Please design the bracket that joins a robot's arm to its lift carriage, through a slot in a sheet wall. x runs along the arm, y from the rotation axis to the rail, z up from the carriage's middle.

- Carriage: face at y = 76.3 mm, x = -3 to 31, four M4 threads in a 26 mm square about x = 14. Its side at x = -3 is ground.
- Wall slot: x = -10 to 39, at y = 78 to 79.
- Arm: flat top at z = -3, edge at y = 37.
- Lift belt: 12 mm wide, its back at x = -9, middle at y = 92; post behind at y = 104.
- Cable chain's end: on x = 37 at y = 90, two screws 11 mm apart. A 4 mm cable goes on into the arm, bent to 12 mm radius or more.
- Lift's home switch: on the post at x = 34, its face at y = 99.5. It senses the bracket's metal within 1 mm.

At full reach the arm twists the bracket with 10 N m. It must hang level without adjustment. 150 a year.

Level without adjustment means that the bracket needs a datum on the carriage. A leg 6 mm thick lies against the ground side at x = -3, and its outer face, at x = -9, carries the belt's clamp. A second leg, 5.5 mm thick, takes the chain's end; its tip, at y = 99, passes the home switch at 0.5 mm.

The rest is a T: a 10 mm plate, 64 mm high, on the carriage, and a 14 mm web through to the arm, with 8 mm fillets. On the arm the web is stepped to 10 mm, and three M4 screws and two 3 mm dowels fix it. There 10 N m gives about 9 MPa of shear, so stiffness and screw heads set the sizes, not strength.

At 46 mm wide it clears the slot by 1 and 2 mm. No cable fits beside it, so the cable lies in a groove 4.8 mm wide and 4.6 deep in the side, with 12 mm bends. A 0.76 mm cover on three M2 screws shuts the groove, and leaves 1.2 mm to the slot's edge. Legs, groove and counterbores face different ways, so it is milled from a 6061-T6 block, from five sides.

The model, in build123d:

```python
"""Arm bracket."""

from build123d import *

SEAT_DEEP = 0.3
LIFT_SPINE_Y = 104
RAIL_X = 14
RAIL_Y = LIFT_SPINE_Y + SEAT_DEEP
BLOCK_H = 28
BLOCK_W = 34
BLOCK_HOLES = 26
ARM_Z = 668  # the seam of the arm's covers, level with the middle of the lift's block
BRACKET_X, BRACKET_H, BRACKET_T, BRACKET_WEB, BRACKET_FILLET, TONGUE_TO = (-9, 37), 64, 10, 14, 8, 14
BRACKET_Y = RAIL_Y - BLOCK_H
CLAMP_L = 30
CLAMP_Y = (80.5, 103.3)
CLAMP_LEG = RAIL_X - BLOCK_W / 2 - BRACKET_X[0]  # this leg of the bracket lies on the block's ground side, and levels the arm
LIFT_BELT_Y = 92
CHAIN_Y = 90
CHAIN_Z = 674
CHAIN_LEG = (-30.5, 10)
CHAIN_LEG_T = 5.5
CHAIN_END_SCREW = 5.5
BUS_BEND, BUS_GROOVE_W, BUS_GROOVE_DEEP = 12, 4.8, 4.6  # the 4 mm cable from the chain's end lies in the bracket's side, under a cover
BUS_GROOVE = [(CHAIN_Y, -1.5), (94, -14), (94, -26), (70, -26), (70, 2.6), (0, 2.6)]  # the corners of its way
BUS_COVER_SCREWS = [(83, -15), (72.5, 3.5), (59.5, -4)]
BEAM_W = 74
BEAM_T = 8
BEAM_Z = 657
BEAM_TOP = BEAM_Z + BEAM_T
PITCH = {1.6: 0.35, 2: 0.4, 2.5: 0.45, 3: 0.5, 4: 0.7, 5: 0.8, 6: 1, 8: 1.25}
CLEAR = {1.6: 1.8, 2: 2.4, 2.5: 2.9, 3: 3.4, 4: 4.5, 5: 5.5, 6: 6.6}
DOWN = (Align.CENTER, Align.CENTER, Align.MAX)
X, Y, Z = Vector(1, 0, 0), Vector(0, 1, 0), Vector(0, 0, 1)


def corners(x, y, at=(0, 0)):
    return [(at[0] + i * x, at[1] + j * y) for i in (1, -1) for j in (1, -1)]


def facing(way, points, z=None):
    """Places whose z axis points that way; flat points lie at the height z."""
    return [Location(Plane((*p, z) if len(p) == 2 else p, z_dir=way)) for p in points]


def block(xs, ys, zs, mode=Mode.ADD):
    with Locations((min(xs), min(ys), min(zs))):
        Box(*(abs(b - a) for a, b in (xs, ys, zs)), align=Align.MIN, mode=mode)


def drilled(places, d, deep):
    with Locations(*places):
        Cylinder(d / 2, deep, align=DOWN, mode=Mode.SUBTRACT)


def tapped(places, d, deep):
    """A blind thread for a screw that goes in so deep, with its run-out and the tap drill's hole under it."""
    drilled(places, d, deep + 1.6 * PITCH[d])
    drilled(places, d - PITCH[d], deep + 3.3 * PITCH[d])


def counterbored(places, d, through, deep):
    drilled(places, CLEAR[d], through)
    drilled(places, {2: 4.3, 2.5: 5, 3: 6, 4: 7.5, 5: 9.5}[d], deep)


def rounded(*points):
    """An outline through points (x, y) or (x, y, corner radius)."""
    with BuildSketch() as outline:
        turn = sum(a[0] * b[1] - b[0] * a[1] for a, b in zip(points, points[1:] + points[:1]))
        Polygon(*[p[:2] for p in (points if turn > 0 else points[::-1])], align=None)
        for p in points:
            if len(p) == 3:
                fillet(outline.vertices().sort_by_distance((p[0], p[1], 0))[0], p[2])
    return outline.sketch


TONGUE_SCREWS, TONGUE_DOWELS = [(x, 30) for x in (-3, 24)] + [(17, 20)], [(x, 19) for x in (-3, 26)]
CLAMP_SCREWS = [(y, z) for y in (LIFT_BELT_Y - 8.5, LIFT_BELT_Y + 8.5) for z in (-10, 10)]
CHAIN_SCREWS = [(CHAIN_Y + s * CHAIN_END_SCREW, CHAIN_Z - 1) for s in (1, -1)]

face, half, web, seat = BRACKET_Y - BRACKET_T, BRACKET_H / 2, BRACKET_WEB / 2, BEAM_TOP - ARM_Z
with BuildPart() as bracket:
    with BuildSketch(Plane.YZ.offset(BRACKET_X[0])):
        add(rounded((BRACKET_Y, -half), (BRACKET_Y, half), (face, half), (face, web, BRACKET_FILLET), (TONGUE_TO, web), (TONGUE_TO, seat), (BEAM_W / 2 + 3.5, seat, BRACKET_FILLET), (BEAM_W / 2 + 7.5, -web), (face, -web, BRACKET_FILLET), (face, -half)))
    extrude(amount=BRACKET_X[1] - BRACKET_X[0])
    block((BRACKET_X[0], BRACKET_X[0] + CLAMP_LEG), (BRACKET_Y, CLAMP_Y[1]), (-CLAMP_L / 2, CLAMP_L / 2))  # carries the belt clamp
    block((BRACKET_X[1] - CHAIN_LEG_T, BRACKET_X[1]), (BRACKET_Y, CHAIN_Y + 9), CHAIN_LEG)  # carries the cable chain's end, and the bend of its cores
    with BuildSketch(Plane.YZ.offset(BRACKET_X[1])):
        entry, (outer, bend), (_, low), (inner, _), (_, level), end = BUS_GROOVE
        SlotCenterPoint(((entry[0] + outer) / 2, (entry[1] + bend) / 2), entry, BUS_GROOVE_W)
        with BuildLine() as run:
            ThreePointArc((outer, bend), (outer - BUS_BEND, low), (inner, bend))
            Line((inner, bend), (inner, level - BUS_BEND))
            RadiusArc((inner, level - BUS_BEND), (inner - BUS_BEND, level), -BUS_BEND)
            Line((inner - BUS_BEND, level), end)
        trace(run.line, BUS_GROOVE_W)
    extrude(amount=-BUS_GROOVE_DEEP, mode=Mode.SUBTRACT)
    counterbored(facing(-Y, [(x, face - BRACKET_FILLET, z) for x, z in corners(BLOCK_HOLES / 2, BLOCK_HOLES / 2, (RAIL_X, 0))]), 4, BRACKET_T + BRACKET_FILLET, BRACKET_FILLET + 4)
    counterbored(facing(Z, TONGUE_SCREWS, web), 4, BRACKET_WEB, 4)
    drilled(facing(Z, TONGUE_DOWELS, web), 3.02, BRACKET_WEB)
    drilled(facing(-X, [(BRACKET_X[0], y, z) for y, z in CLAMP_SCREWS]), 2.5, CLAMP_LEG)
    drilled(facing(X, [(BRACKET_X[1], y, z - ARM_Z) for y, z in CHAIN_SCREWS]), 2.5, CHAIN_LEG_T)
    tapped(facing(X, [(BRACKET_X[1], *p) for p in BUS_COVER_SCREWS]), 2, 3.3)

result = bracket.part
```
